This plate closes the belly of a six-armed drone's body and ties the arms together. 40 a year. The datum is the body's centre; arms lie on bearings of 40° and every 60° on.

- Six arm blocks stand on it, each with M3 threads 150, 172 and 194 mm out and 18 mm to either side. Each block pulls outward with up to 1,140 N. Its hinge lugs hang down from 210 mm outward.
- M3 standoffs: six at radius 172 on bearings 70° + 60°, six at radius 112 on 0° + 60°.
- Six upright walls at radius 184.5, midway between arms, each with two tabs of 20 x 2 mm, 90 mm apart.
- Twelve spacers with 6.4 mm spigots: at (±155.2 ±12, ±12) and (±158, ±90).
- Circuit board, M3: (±60, 36 ±47). Aerials, M6: (±75, 118).
- Cable grommet for a 20 mm hole: (-20, -150).
- Outdoor use, showers.

The pull of the arms sets the sheet. Six M3 screws share 1,140 N, so each hole carries 190 N. In 2 mm sheet that is 32 MPa of bearing pressure, which phenolic laminate stands at far less cost than carbon.

The outline is a hexagon with its corners cut off 203 mm out. That leaves 9 mm from the last screws' centres to the edge, and 7 mm to the hinge lugs. Each cut corner is 48 mm wide.

Everything is cut from one side: the 3.4 mm screw holes are drilled, the outline and the larger openings routed. The wall slots are 25 x 2.4 mm with round ends, as the cutter leaves them, and their straight part still takes a 20 mm tab. Spacer holes of 6.5 mm locate the 6.4 mm spigots, so the landing gear's screws find their way through the body.

The model, in CadQuery:

```python
"""Bottom plate."""

from math import cos, radians, sin
import cadquery as cq

M3_CLEAR = 3.4
ARMS = 6
ARM_STEP = 360 / ARMS
ARM_0 = 40  # bearing of the first arm: the star of arms stands 10 degrees off the line of the skids
ARM_Z = 517
PLATE_T, BODY_GAP = 2, 40
FLOOR_Z = ARM_Z - BODY_GAP / 2
BELLY_Z = FLOOR_Z - PLATE_T
CORNER_R, CORNER_W = 203, 48
WALL_R = 184.5
TAB_PITCH = 90
TAB_SLOT = (25, 2.4)
SPACER_SPIGOT = 6.5
RIM_POST_R, HATCH_POST_R = 172, 112
HARNESS_AT, HARNESS_GROMMET = (-20, -150), (20, 15, 25, 2)  # passes the plugs of the dispenser's harness: hole, bore, rim and lip
BLOCK_SCREWS_X = (150, 172, 194)
BLOCK_SCREW_Y = 18
POWER_AT = (0, 36)
POWER_HOLES = (120, 94)
AERIAL_AT = (75, 118)
CAP_D = 36
SKID_X = 292
SKID_Z = CAP_D / 2
LEG_LEAN = 16
LEG_L = (BELLY_Z - SKID_Z) / cos(radians(LEG_LEAN))  # skid's axis to the belly
LEG_SCREWS = 24
STAY_Y = 90
STAY_TOP = (158, 475)
SIDES = (1, -1)


def polar(r, angle):
    return (r * cos(radians(angle)), r * sin(radians(angle)))


def grid(at, pitch):
    return [(at[0] + sx * pitch[0] / 2, at[1] + sy * pitch[1] / 2) for sx in SIDES for sy in SIDES]


ARM = [ARM_0 + ARM_STEP * k for k in range(ARMS)]


def point(angle, at):
    """The point at, given along and across an arm, in the plate's frame."""
    c, s = cos(radians(angle)), sin(radians(angle))
    return (at[0] * c - at[1] * s, at[0] * s + at[1] * c)


BLOCK_SCREWS = [(x, s * BLOCK_SCREW_Y) for x in BLOCK_SCREWS_X for s in SIDES]
CORNER_HOLES = [point(arm, at) for arm in ARM for at in BLOCK_SCREWS]
RIM_POSTS = [polar(RIM_POST_R, ARM_0 + ARM_STEP * (k + 0.5)) for k in range(ARMS)]
HATCH_POSTS = [polar(HATCH_POST_R, ARM_STEP * k) for k in range(ARMS)]
LEG_TOP_X = SKID_X - LEG_L * sin(radians(LEG_LEAN))
LEG_HOLES = [at for s in SIDES for at in grid((s * LEG_TOP_X, 0), (LEG_SCREWS, LEG_SCREWS))]
STAY_HOLES = grid((0, 0), (2 * STAY_TOP[0], 2 * STAY_Y))
GEAR_HOLES = LEG_HOLES + STAY_HOLES
AERIALS = [(s * AERIAL_AT[0], AERIAL_AT[1]) for s in SIDES]


def plate_blank(holes):
    """The hexagon with its cut corners, wall slots and screw holes; holes adds (diameter, centres)."""
    corners = [point(arm, (CORNER_R, s * CORNER_W / 2)) for arm in ARM for s in (-1, 1)]
    plate = cq.Workplane("XY").polyline(corners).close().extrude(PLATE_T)

    slots = (
        cq.Workplane("XY")
        .pushPoints([(WALL_R, s * TAB_PITCH / 2) for s in SIDES])
        .slot2D(*TAB_SLOT, angle=90)
        .extrude(PLATE_T)
    )
    for arm in ARM:
        plate = plate.cut(slots.rotate((0, 0, 0), (0, 0, 1), arm + ARM_STEP / 2))

    for d, centres in ((M3_CLEAR, CORNER_HOLES + RIM_POSTS + HATCH_POSTS), *holes):
        plate = plate.faces(">Z").workplane(origin=(0, 0, 0)).pushPoints(centres).hole(d)
    return plate


result = plate_blank([(SPACER_SPIGOT, GEAR_HOLES), (M3_CLEAR, grid(POWER_AT, POWER_HOLES)),
                      (6.4, AERIALS), (HARNESS_GROMMET[0], [HARNESS_AT])])
```
